The two halves of an actuator's body are joined by an M33 × 0.75 thread and tightened face to face. Each carries six lobes at its far end, 60° apart, and the thread leaves them at any angle to each other. Design what goes between the faces so that the lobes end up within 3° of line with the joint fully tight.

The faces are 34.8 mm in outside diameter. A 33.17 mm pilot passes through the middle. Chamfer and rib ends leave about 48 mm² of real contact. The joint is designed for a nominal gap of 0.2 mm and can take 0.1 mm more or less. Preload is 3.6 kN, and it must not relax in years of reversing load. One goes into each of 1,000 units a year, picked by the fitter.

One turn of this thread is 0.75 mm, so 0.01 mm of thickness turns the joint by 4.8°. Exact steps of that size leave an error of 2.4° at most. The lobes repeat every 60°, so thicknesses from 0.14 to 0.26 mm cover every case; 0.2 mm is the middle one.

It is a flat ring of hard spring steel foil. The preload puts 3,600 / 48 = 75 MPa on it, which hard steel bears without creeping, so the joint keeps its tension. Foil is sold in these thicknesses, and laser cutting makes all of them from one outline with no tool. But rolled foil can stray from its nominal thickness by 0.005 mm, which is another 2.4°, and the limit leaves only 0.6°. So the rings are measured with a micrometer, true to 0.001 mm, and sorted by true thickness, and the foil is chosen so that neighbours in the fitter's set lie no more than 0.01 mm apart; half of that is 2.4°, and the micrometer's error adds 0.5°. The lobes repeat after 0.125 mm, so the thickest ring must also be at least 0.115 mm thicker than the thinnest, or the gap between the set's two ends is too wide.

The outside is 34.8 mm, flush with both faces. The bore is 33.3 mm and clears the pilot by 0.065 mm a side, so the ring centres itself. That leaves a band 0.75 mm wide. Blackening protects the edge that shows.

The model, in build123d:

```python
"""Timing shim. Brings the lobes of the two halves in line when the joint is tight."""

from build123d import *

TIMING_SHIM_T = 0.2
NECK_D = 34.8
TIMING_SHIM_BORE = 33.3
outside = NECK_D
bore = TIMING_SHIM_BORE
height = TIMING_SHIM_T

with BuildPart() as plain:
    with BuildSketch():
        Circle(outside / 2)
        Circle(bore / 2, mode=Mode.SUBTRACT)
    extrude(amount=height)

result = plain.part
```
